The rear end of a miniature lead screw has no bearing journal of its own, because it must first pass through a small nut. This part is added afterwards to provide one. Measure from the shoulder at the end of the screw's thread, rearward.

- Screw tail: plain, 0.72 mm, 4.3 mm long. At least 1 mm of it must stay exposed at the tip.
- Ball bearing: 1 × 3 × 1 mm, inner ring 1.55 mm outside, standing from 0.2 to 1.2 mm in a nylon frame.
- The frame grows by up to 0.27 mm in damp and warmth and carries the bearing rearward. The bearing must slide freely that far, but must not come off.
- 19,100 rpm; 0.24 N radial load; no thrust.
- 100,000 pieces a year.

Bore and journal have to run true to each other at 19,100 rpm, so both are turned in one chucking from C360 brass, which cuts cleanly at this size.

The spigot is 0.99 mm for a sliding fit in the 1 mm bearing. It is 1.55 mm long from the shoulder, so the head begins 0.35 mm behind the bearing, more than the 0.27 mm of growth. A 0.04 mm chamfer leads it into the ring.

The head is 1.5 mm across and 1.35 mm long, and keeps the bearing from coming off. The whole collar takes 2.9 mm of the tail and leaves 1.4 mm exposed.

The bore is 0.75 mm, 0.03 mm over the tail, which is room for retaining compound. A press fit would strain the spigot's wall, only 0.12 mm thick, and spoil the journal's size. With no thrust to carry, the bond is enough.

The part in OpenSCAD (millimetres):

```openscad
// Collar. Bonded on the screw's tail. Its spigot is the rear journal, and its head keeps the rear bearing in.
//
// z points rearward from the head's front face, which lies 1.55 behind the shoulder at the thread's end.

$fn = 96;

BEARING_BORE = 1;
CHANNEL_FRONT = -1.2;
CHANNEL_REAR = 18.5;
SPIGOT_D = BEARING_BORE - 0.01;  // sliding seat of the rear bearing 681, which floats
FLOAT = 0.35;  // between rear bearing and collar: the nylon frame grows 0.23 in damp air (1.3 %) and 0.04 in 30 K
COLLAR_START = CHANNEL_REAR - CHANNEL_FRONT + FLOAT;
THREAD_END = 18.5;
COLLAR_D = 1.5;
COLLAR_L = 1.35;
COLLAR_R = 0.25;
COLLAR_BORE = 0.75;  // slips over the tail, with 0.03 of play for retaining compound
SPIGOT_L = COLLAR_START - THREAD_END;  // it stops on the shoulder at the thread's end
SPIGOT_CHAMFER = 0.04;

spigot_r = SPIGOT_D / 2;
bore_r = COLLAR_BORE / 2;

// The half section, from [radius, z] points.
module half_section() {
    polygon(concat(
        [
            [bore_r, -SPIGOT_L],
            [spigot_r - SPIGOT_CHAMFER, -SPIGOT_L],
            [spigot_r, SPIGOT_CHAMFER - SPIGOT_L],
            [spigot_r, 0],
            [COLLAR_D / 2, 0]
        ],
        // rounded rear edge
        [for (i = [0 : $fn / 4]) let (a = i * 360 / $fn)
            [COLLAR_D / 2 - COLLAR_R + COLLAR_R * cos(a), COLLAR_L - COLLAR_R + COLLAR_R * sin(a)]],
        [[bore_r, COLLAR_L]]
    ));
}

rotate_extrude() half_section();
```
